- Closes the top of a motor's terminal box against coolant splash, and is opened at each repair.
- Datum: centre of the box's rim.
- Box: 200 by 166 at the rim; corner bosses reach ±104.5 by ±87.5, and a pad on one side reaches 104.5.
- Threads: four M5 at (±98.5, ±81.5).
- Gasket: a foam sheet 208 by 174, 3 thick, its corners cut away beyond (±94, ±77) to clear the screws, stuck into the lid; it should end up 2 thick.
- Height over the rim: 40 at most.
- A cable gland's body turns 8 or more below the rim on one side, so nothing may hang lower than that.
- Die casters: A380, walls up to 7 mm. 2,000 a year.

Splash has to run off past the joint, so the lid is a shallow tray turned upside down, with a skirt. A die casting in A380 gives skirt, stops and holes in one shot, and nothing is machined afterwards.

It is 216 by 182, with a top of 3 and a skirt of 2.5. At its mouth the skirt clears the box's bosses by 1 mm. It is 12 high in all, which brings its edge 7 below the rim: past the joint, but above the gland.

Round each screw hole a collar of radius 4.5 stands 2 down from the top. It meets the box's boss and stops the screw there, so the foam is squeezed by a third and the top doesn't bow. The holes are about 6 across for M5, with taper for the die. The outer edge on top is rounded 2, which is kinder to hands and paint.

The part in CadQuery (millimetres):

```python
"""Lid. z = 0 lies on the gasket."""

import cadquery as cq

CLEARANCE = {3: 3.4, 4: 4.5, 5: 5.5, 6: 6.6, 8: 9, 10: 11}
GASKET = 2
LID_COLLAR_R = 4.5
LID_SCREW_X = 98.5
LID_SCREW_GAP = 163
LID_WIDTH, LID_LENGTH, LID_HEIGHT, LID_TOP, LID_SKIRT = 216, 182, 12, 3, 2.5
LID_SCREWS = [(i * LID_SCREW_X, j * LID_SCREW_GAP / 2) for i in (-1, 1) for j in (-1, 1)]


def downward(z):
    """The sketch plane at height z which faces down; its X runs against the lid's."""
    return cq.Plane(origin=(0, 0, z), xDir=(-1, 0, 0), normal=(0, 0, -1))


def lid_room():
    collars = (
        cq.Workplane(downward(0))
        .pushPoints(LID_SCREWS)
        .circle(LID_COLLAR_R)
        .extrude(GASKET, taper=3)
    )
    return (
        cq.Workplane("XY", origin=(0, 0, LID_TOP - LID_HEIGHT))
        .placeSketch(
            cq.Sketch()
            .rect(LID_WIDTH - 2 * LID_SKIRT, LID_LENGTH - 2 * LID_SKIRT)
            .vertices()
            .fillet(3.5)
        )
        .extrude(LID_HEIGHT - LID_TOP, taper=3)
        .faces(">Z")
        .edges()
        .fillet(0.8)
        .cut(collars)
    )


screw_holes = (
    cq.Workplane(downward(LID_TOP))
    .pushPoints(LID_SCREWS)
    .circle(CLEARANCE[5] / 2 + 0.25)
    .extrude(LID_TOP + GASKET, taper=3)
)

result = (
    cq.Workplane("XY", origin=(0, 0, LID_TOP - LID_HEIGHT))
    .placeSketch(cq.Sketch().rect(LID_WIDTH, LID_LENGTH).vertices().fillet(6))
    .extrude(LID_HEIGHT, taper=2)
    .faces(">Z")
    .edges()
    .fillet(2)
    .cut(lid_room())
    .cut(screw_holes)
)
```
